AA cells lie side by side, head to tail, in the tray of a desk ornament. This part joins the plus of one cell to the minus of its neighbour. Three go into each product, 300,000 a year.

Datum: midway between the two cells' axes.
- Cell axes at x = ±7.4. The plus button is at most 5.5 across.
- The minus side has a coil spring, 5.4 outside, of 0.5 wire, to be fixed to this part. It pushes with up to 6 N and takes up all differences in cell length.
- The plastic slot is 24.2 wide and 0.5 thick at its inner end, 4.5 above the axes, and open below for fitting. The part must hold itself in.
- The current is 0.1 A in short pulses.
- The same piece has to serve at both ends of the tray.

The spring does all the flexing, so this can be a stiff, flat piece: DC01 strip, 0.4 thick, from a progressive die, with nickel plating for a clean contact.

It measures 23.8 x 9 mm. Two teeth on each short edge add 0.4 a side and bite about 0.2 into the slot. The outline is the same above and below the centre line, so the bridge can be pushed in either way up, and one piece serves both ends of the tray.

At one cell's axis a dimple rises 0.9 mm to a flat top 3 across, well inside the 5.5 button. At the other a drawn collar, 4.2 across and 1.0 high, enters the spring's 4.4 bore, and its rim is flared over the end coil. A 1.5 mm hole midway between them locates the strip in the die.

The part in CadQuery (millimetres):

```python
"""Bridge contact."""

import cadquery as cq

CELL_PITCH = 14.8
STRIP_T = 0.4
CONTACT_W = 9
CONTACT_H = 9
TOOTH = 0.4
TOOTH_Y = 2
TOOTH_L = 2
DIMPLE_D, DIMPLE_H, COLLAR_D, COLLAR_H = 3, 0.9, 3.8, 1
TAIL_W, TAIL_L, EYE_D, EYE_UP = 3, 8, 1.5, 11


def contact_outline(cells, tail):
    """Two teeth on each edge bite into the slot; a bridge fits either way up."""
    x, y = (CONTACT_W + (cells - 1) * CELL_PITCH) / 2, CONTACT_H / 2
    side = [(x, -y)]
    for t in (-TOOTH_Y, TOOTH_Y):
        side += [(x, t - TOOTH_L / 2), (x + TOOTH, t - TOOTH / 2), (x + TOOTH, t + TOOTH / 2), (x, t + TOOTH_L / 2)]
    side += [(x, y)] + ([(TAIL_W / 2, y), (TAIL_W / 2, y + TAIL_L)] if tail else [])
    return side + [(-u, v) for u, v in reversed(side)]


dimples = [CELL_PITCH / 2]
collars = [-CELL_PITCH / 2]

cells = len(dimples + collars)
plate = (
    cq.Workplane("XY")
    .polyline(contact_outline(cells, cells == 1))
    .close()
    .extrude(STRIP_T)
    .edges("|Z")
    .fillet(STRIP_T / 2)
)
eye = cq.Workplane("XY").center(0, EYE_UP if cells == 1 else 0).circle(EYE_D / 2).extrude(STRIP_T)
plate = plate.cut(eye)

for x in dimples:
    cone = cq.Workplane(
        obj=cq.Solid.makeCone(DIMPLE_D / 2 + DIMPLE_H, DIMPLE_D / 2, DIMPLE_H)
    ).translate((x, 0, 0))
    plate = plate.union(cone.translate((0, 0, STRIP_T))).cut(cone)

for x in collars:
    collar = cq.Workplane("XY").center(x, 0)
    plate = plate.union(collar.circle((COLLAR_D + STRIP_T) / 2).extrude(STRIP_T + COLLAR_H))
    bore = cq.Workplane("XY").center(x, 0).circle(COLLAR_D / 2).extrude(STRIP_T + COLLAR_H)
    plate = plate.cut(bore)

result = plate
```
